A spot welding transformer has two secondary turns in series. Each also cools the primary coils lying on its two faces.

- Current: 7,000 A at 50% duty. Water: 4 litres a minute.
- The coils' opening is 243 × 52.8 mm, with 2.5 mm corners; their turns fill a ring 28.6 mm wide round it, less the innermost 1.1 mm at the rear end, where the inner tail stands off. The coils are at 480 V, so keep the ring 1 mm or more inside their edges.
- Datum: the opening's front end, at mid-height.
- Terminal pad: its slot's floor is 50.5 mm ahead. Water enters there 35.5 mm above the datum.
- Bridge to the other turn: 13 × 26 mm, centred 38 mm ahead at datum height, with a 6.5 mm water bore.
- A 3 mm copper lid closes one face. Under it there is room for 9.8 mm of thickness.
- 300 a year.

Current and water share one path, so I mill the turn from 9 mm copper plate with the water channel open on one face, for the lid to close.

The ring is 24.4 mm wide, 2.1 mm inside the coils' edges along the legs and at the front. At the rear end of its opening 2.1 − 1.1 = 1 mm is left, and inner corners of 4.5 mm keep that 1 mm all the way round. Set in 1.5 mm, with 5.5 mm corners, the ring would have only 0.4 mm at the rear end, 0.9 mm at the front inner corner and nothing at the rear ones.

The channel is 9 mm wide and 6.5 mm deep, with a 2.5 mm floor and 7.7 mm walls. Lid included, 24.4 × 12 − 9 × 6.5 = 234 mm² of copper carries the current at 30 A/mm². That only works with water along the whole length; at 4 litres a minute it flows at 1.1 m/s.

Towards the pad the turn widens and the channel steps down to the inlet's height. The other end turns forward in a 26 mm nose that matches the bridge.

Four 3.2 mm holes take pins that hold lid and bridge in place during furnace brazing. The edges on the plain face are chamfered.

The lid lies beside the coils too, so I ask its designer for the same outline, set in 2.1 mm with 4.5 mm inner corners, and for pin holes in line with the turn's. The earth terminal that is brazed to the ring's rear edge has to be 20 mm long to end level with the case's rear frame; I ask its designer for that.

The model, in build123d:

```python
"""Secondary turn. x runs to the rear and y up; the brief's datum lies at x = -95.5, y = 0, and z = 0 is the plain face."""

from build123d import *

LEAD_IN = 0.5
CORE_X0 = -91
WRAP_OVER = 2
LEG_X0 = CORE_X0 - WRAP_OVER
COIL_TURNS = 26
WIRE_T = 1
TAPE_T = 0.05
COIL_PITCH = WIRE_T + 2 * TAPE_T
COIL_IN, COIL_R, COIL_X1 = 26.4, 2.5, 147.5  # the coil's opening
COIL_X0, COIL_DEPTH = LEG_X0 - COIL_R, COIL_TURNS * COIL_PITCH
TURN_T = 9
TURN_SET_IN = 2.1  # leaves 1 at the rear end, where the coil's innermost turn is missing
TURN_R = 4.5  # a larger inner corner would come too near the coil's edge
CHANNEL_W = 9
CHANNEL_DEPTH = 6.5
TURN_IN, TURN_W = COIL_IN + TURN_SET_IN, COIL_DEPTH - 2 * TURN_SET_IN
TURN_X0, TURN_X1 = COIL_X0 - TURN_SET_IN, COIL_X1 + TURN_SET_IN
TURN_END_V, TURN_JOG_X = 24, (-136, -120)  # toward its pad the turn widens, and its channel moves to the pad's middle
BRIDGE_X0, BRIDGE_W, BRIDGE_H, BRIDGE_R, BRIDGE_HOLE = -140, 13, 26, 3, 6.5
BRIDGE_X = BRIDGE_X0 + BRIDGE_W / 2
BRAZE_LAND = 3
BRAZE_PIN_HOLE = 3.2
BRIDGE_PIN_V = 8.5
BRIDGE_PINS, LID_PINS = [(0, s * BRIDGE_PIN_V) for s in (-1, 1)], [(TURN_X0 - 6, 7), (TURN_X1 + TURN_W - 4, -20)]
PAD_X = -163
PAD_T = 21
PAD_V = 35.5
PAD_SLOT_DEPTH = 4
UP = (0, 0, 1)
DOWN = (0, 0, -1)


def outline(corners):
    """A sketch through corners (x, y) or (x, y, radius), listed anticlockwise."""
    with BuildSketch(mode=Mode.PRIVATE) as sketch:
        Polygon(*[c[:2] for c in corners], align=None)
        for x, y, radius in (c for c in corners if len(c) == 3):
            fillet(sketch.vertices().sort_by_distance((x, y, 0))[0], radius)
    return sketch.sketch


def turn_outline():
    """One secondary turn: from its pad along the upper leg, round the core and up to the bridge."""
    start, out, big, nose = PAD_X + PAD_T - PAD_SLOT_DEPTH, TURN_IN + TURN_W, COIL_R + TURN_SET_IN + TURN_W, BRIDGE_H / 2
    return outline([(start, out), (start, TURN_END_V), (TURN_JOG_X[0], TURN_END_V), (TURN_JOG_X[1], TURN_IN, TURN_R), (TURN_X1, TURN_IN, TURN_R),
                    (TURN_X1, -TURN_IN, TURN_R), (TURN_X0, -TURN_IN, TURN_R), (TURN_X0, nose, BRIDGE_R), (BRIDGE_X0, nose, BRIDGE_R), (BRIDGE_X0, -nose, BRIDGE_R),
                    (TURN_X0 - TURN_W, -nose, TURN_R), (TURN_X0 - TURN_W, -out, big), (TURN_X1 + TURN_W, -out, big), (TURN_X1 + TURN_W, out, big)])


def turn_channel():
    """The water channel in the middle of a turn, open toward its pad."""
    front, rear, v = TURN_X0 - TURN_W / 2, TURN_X1 + TURN_W / 2, TURN_IN + TURN_W / 2
    with BuildSketch(mode=Mode.PRIVATE) as sketch:
        with BuildLine():
            FilletPolyline((PAD_X + PAD_T - PAD_SLOT_DEPTH - CHANNEL_W / 2, PAD_V), (TURN_JOG_X[0], PAD_V), (TURN_JOG_X[1], v), (rear, v), (rear, -v),
                           (front, -v), (front, 0), (BRIDGE_X0 + BRAZE_LAND + CHANNEL_W / 2, 0), radius=COIL_R + COIL_DEPTH / 2)
            offset(amount=CHANNEL_W / 2)
        make_face()
    return sketch.sketch


with BuildPart() as turn:
    extrude(turn_outline(), TURN_T, dir=UP)
    chamfer(turn.edges().group_by(Axis.Z)[0], LEAD_IN)
    with BuildSketch(Plane.XY.offset(TURN_T)):
        add(turn_channel())
    extrude(amount=CHANNEL_DEPTH, dir=DOWN, mode=Mode.SUBTRACT)
    with Locations((BRIDGE_X, 0)):
        Hole(BRIDGE_HOLE / 2)
    with Locations(*LID_PINS, *[(BRIDGE_X + u, v) for u, v in BRIDGE_PINS]):
        Hole(BRAZE_PIN_HOLE / 2)

result = turn.part
```
